Propeller for a racing drone, turning anticlockwise seen from above.

- Diameter 127 mm. The nearest frame part at blade height is 66.8 mm from the axis.
- Thrust 13 N at 26,000 rpm; the motor gives 0.145 N m at most.
- Air speed to suit racing: a pitch of about 115 mm over the outer blade.
- It sits on a flat, grooved face 10.6 mm across. An M5 shaft stands 14.7 mm above that face.
- A flanged nut, 11.8 mm across and 6.5 mm tall, clamps it from above and must grip fully on the thread.
- Beginners hit gates and grass with it, so it should bend before it shatters. It is a throw-away spare and must be cheap.
- 4,000 a year with new craft.

A cheap twisted blade that survives knocks points to injection moulding in polycarbonate, which is tough and yields near 60 MPa.

I use three blades, because the diameter is fixed and two would have less area. The blade slopes about 26° near the hub and 17° near the tip, which keeps the pitch close to 115 mm over the outer part. It thins from 4.4 mm at the root to 1.15 mm at the tip, so most of the mass sits where it pulls least. The edges are 0.6 mm thick so that the plastic fills them.

The hub is 13 mm across and 8 mm tall, which leaves 6.7 mm of shaft for the 6.5 mm nut. Its bore is 5.03 mm, with a small lead-in. A 2 mm blend joins each blade's back to the hub, where the stress peaks. I estimate 40 MPa there at full speed; a spin test must confirm it.

CAD program (CadQuery, mm):

```python
"""Propeller CCW."""

from math import hypot, radians, tan
import cadquery as cq

HUB_D, HUB_H, HUB_BORE = 13, 8, 5.03
HUB_LEAD_IN = 0.25
HUB_PARTING = 1.2
HUB_DRAFT = 0.7
ROOT_BLEND = 2  # between each blade's back and the hub
BLADE_GAP_AT = 65  # the angle at which the hub's wall lies free between two roots
BLADES = 3
BLADE_EDGE = 0.6  # blunter than a knife edge so that it fills
BLADE_CAMBER = 0.045
BLADE_ROWS = [
    (3.5, 5.1, -5.1, 5.5, 2.4, 4.2),
    (8, 6.8, -4.8, 7.2, 2.3, 4.4),
    (13, 7.7, -4.2, 8.6, 2.7, 3.9),
    (20, 8.9, -4.5, 10, 3.5, 2.7),
    (28, 9.8, -5.2, 11.4, 4.5, 1.8),
    (36, 9.8, -4.6, 11.9, 5.7, 1.45),
    (44, 9, -3.4, 11.5, 6.5, 1.35),
    (52, 7.6, -2.4, 10.8, 7.2, 1.3),
    (58.5, 5.2, -1.8, 10.2, 8, 1.2),
    (61.5, 2.4, -1.8, 10.7, 9.5, 1.2),
    (63.5, -0.3, -1.7, 11.9, 11.5, 1.15),
]


def turned(corners):
    """A half section (radius, z), revolved about z."""
    return cq.Workplane("XZ").polyline(corners).close().revolve(360, (0, 0, 0), (0, 1, 0))


def camber_point(row, s, hand, lift=0):
    """The point of a blade section's middle line at s (0 the leading, 1 the trailing edge), raised by lift."""
    r, lead, trail, lead_z, trail_z, _ = row
    rise = 4 * BLADE_CAMBER * (lead - trail) * s * (1 - s)
    return cq.Vector(r, hand * (lead + (trail - lead) * s), lead_z + (trail_z - lead_z) * s + rise + lift)


def blade_section(row, hand):
    fullness = {0: 0, 0.12: 0.7, 0.32: 1, 0.56: 0.92, 0.8: 0.6, 1: 0}
    top, under = (
        [camber_point(row, s, hand, way * (BLADE_EDGE + (row[5] - BLADE_EDGE) * f) / 2) for s, f in fullness.items()]
        for way in (1, -1)
    )
    back, face = (cq.Edge.makeSpline(points, parameters=list(fullness)) for points in (top, under))
    return cq.Wire.assembleEdges(
        [back, cq.Edge.makeLine(top[-1], under[-1]), face, cq.Edge.makeLine(under[0], top[0])]
    )


def is_back_root(edge):
    """Whether an edge is where a blade's back meets the hub."""
    c = edge.Center()
    return hypot(c.x, c.y) < HUB_D / 2 - 0.5 and HUB_H / 2 < c.z < HUB_H


hand = 1

r, lean = HUB_D / 2, tan(radians(HUB_DRAFT))
tall, wide = HUB_H + 2 * ROOT_BLEND, r + 2 * ROOT_BLEND

blade = cq.Workplane(obj=cq.Solid.makeLoft([blade_section(row, hand) for row in BLADE_ROWS]))

prop = (
    turned([(0, 0), (r - HUB_PARTING * lean, 0), (r, HUB_PARTING), (r - (tall - HUB_PARTING) * lean, tall), (0, tall)])
    .faces("<Z").edges().fillet(0.5)
    .rotate((0, 0, 0), (0, 0, 1), hand * BLADE_GAP_AT)
)
for k in range(BLADES):
    prop = prop.union(blade.rotate((0, 0, 0), (0, 0, 1), k * 360 / BLADES))
prop = prop.edges().filter(is_back_root).fillet(ROOT_BLEND)

# the nut's seat
seat = (
    turned([(0, HUB_H), (r, HUB_H), (wide, HUB_H + ROOT_BLEND), (wide, tall), (0, tall)])
    .faces("<Z").edges().fillet(ROOT_BLEND)
)
prop = prop.cut(seat)

bore = HUB_BORE / 2
prop = prop.cut(turned([(0, 0), (bore + HUB_LEAD_IN, 0), (bore, HUB_LEAD_IN), (bore, HUB_H), (0, HUB_H)]))

result = prop
```
